Each track of a subsea crawler steers about a vertical kingpin and rocks on a horizontal stub axle. We need the piece that joins the two, eight a year. Datum: the kingpin's axis, at mid-height.

- Kingpin 50 mm, between yoke plates whose inner faces lie 95 mm above and below. It runs in two bushes, 60 mm outside and 40 mm long, with flanges 75 × 6 mm.
- The stub axle points outboard at mid-height. Its root is 75 mm in diameter and must never turn or work loose.
- A 20 mm steel stop plate surrounds the piece at its outboard end, with its outer face at 165 mm. It brings in 6 kN m about the axle.
- Two steel steering levers, 94 mm wide at the foot, stand on a flat side face 50 mm from the datum.
- The track loads the axle with up to 16 kN, upward, at 285 mm.
- Salt water and sand.

Two bores at right angles must stay true under 16 kN at 285 mm, and steel plates are welded on. I make it in one piece from an S355 block, 215 × 100 × 177 mm. The height leaves 0.5 mm at each bush flange.

In a four-jaw chuck the outboard end is turned to a 98 mm neck and bored as a 75 mm socket, 120 mm deep. The axle is shrunk in, so no weld has to carry its bending. The socket stops 15 mm short of the kingpin's bore. A 10 mm chamfer eases the neck's root.

A 12 mm dowel hole, reamed through neck and axle at 90 mm, backs up the shrink fit. It cuts the top and bottom of the neck, the worst place: 16 kN × 195 mm / 50 cm³ = 62 MPa of bending. The stop plate's 6 kN m passes through the same section and twists it: 6 kN m / 111 cm³ = 54 MPa of shear. Together that is √(62² + 3 × 54²) = 112 MPa, which S355 carries along with the shrink stress. The hole's edge sees two to three times as much, so the steel may yield there a little at the first full load; a crack would start there, so both mouths of the hole are checked for cracks at every overhaul.

The 60 mm kingpin bore and the socket are honed after welding, because heat from the levers and stop plate would pull them out of round.

CAD program (FreeCAD, mm):

```python
"""Knuckle."""

import math

import FreeCAD as App
import Part
from FreeCAD import Vector

GAUGE = 1670
ARM_BUSH = (50, 60, 40, 75, 6)
STOP_Y = 130
STOP_T = 20
KINGPIN_Y = 550
YOKE_GAP = 95
KNUCKLE_W, KNUCKLE_HALF = 100, YOKE_GAP - ARM_BUSH[4] - 0.5
KNUCKLE_BORE = [(ARM_BUSH[1] / 2 + 1, -KNUCKLE_HALF), (ARM_BUSH[1] / 2, 1 - KNUCKLE_HALF), (ARM_BUSH[1] / 2, KNUCKLE_HALF - 1), (ARM_BUSH[1] / 2 + 1, KNUCKLE_HALF)]
SPIGOT_D = 75
NECK_D = 98
NECK_FLARE = 10
NECK_DEPTH = 120
STUB_DOWEL = (12, 90)
STUB_Y = GAUGE / 2 - KINGPIN_Y
NECK_END = STUB_Y - STOP_Y + STOP_T / 2
NECK_FLOOR = NECK_END - NECK_DEPTH
STUB_DOWEL_Y = NECK_FLOOR + 45
KNUCKLE_NECK = [(0, -KNUCKLE_W / 2), (KNUCKLE_W + 4, -KNUCKLE_W / 2), (KNUCKLE_W + 4, KNUCKLE_W / 2), (NECK_D / 2, KNUCKLE_W / 2, NECK_FLARE), (NECK_D / 2, NECK_END, 1),
                (SPIGOT_D / 2, NECK_END, 2), (SPIGOT_D / 2, NECK_FLOOR + 1), (SPIGOT_D / 2 - 0.3, NECK_FLOOR + 1), (SPIGOT_D / 2 - 0.3, NECK_FLOOR), (0, NECK_FLOOR)]


def corners(profile):
    """A turned outline (r, z), with the chamfer that a third number gives a corner."""
    points = []
    for k, (r, z, *edge) in enumerate(profile):
        for other in (profile[k - 1], profile[(k + 1) % len(profile)]) if edge else ():
            share = edge[0] / math.dist((r, z), other[:2])
            points.append((r + (other[0] - r) * share, z + (other[1] - z) * share))
        points += [] if edge else [(r, z)]
    return points


def half_section(profile):
    points = [Vector(r, 0, z) for r, z in corners(profile)]
    return Part.Face(Part.makePolygon(points + points[:1]))


block = Part.makeBox(NECK_END + KNUCKLE_W / 2, KNUCKLE_W, 2 * KNUCKLE_HALF,
                     Vector(-KNUCKLE_W / 2, -KNUCKLE_W / 2, -KNUCKLE_HALF))

neck = half_section(KNUCKLE_NECK)
neck.rotate(Vector(0, 0, 0), Vector(0, 1, 0), 90)
neck = neck.revolve(Vector(0, 0, 0), Vector(1, 0, 0), 360)

bore = half_section([(0, -KNUCKLE_HALF), *KNUCKLE_BORE, (0, KNUCKLE_HALF)])
bore = bore.revolve(Vector(0, 0, 0), Vector(0, 0, 1), 360)

dowel_hole = Part.makeCylinder((STUB_DOWEL[0] - 0.02) / 2, NECK_D + 2,
                               Vector(STUB_DOWEL_Y, 0, NECK_D / 2 + 1), Vector(0, 0, -1))

result = block.common(neck).cut(bore).cut(dowel_hole)
Part.show(result)
```
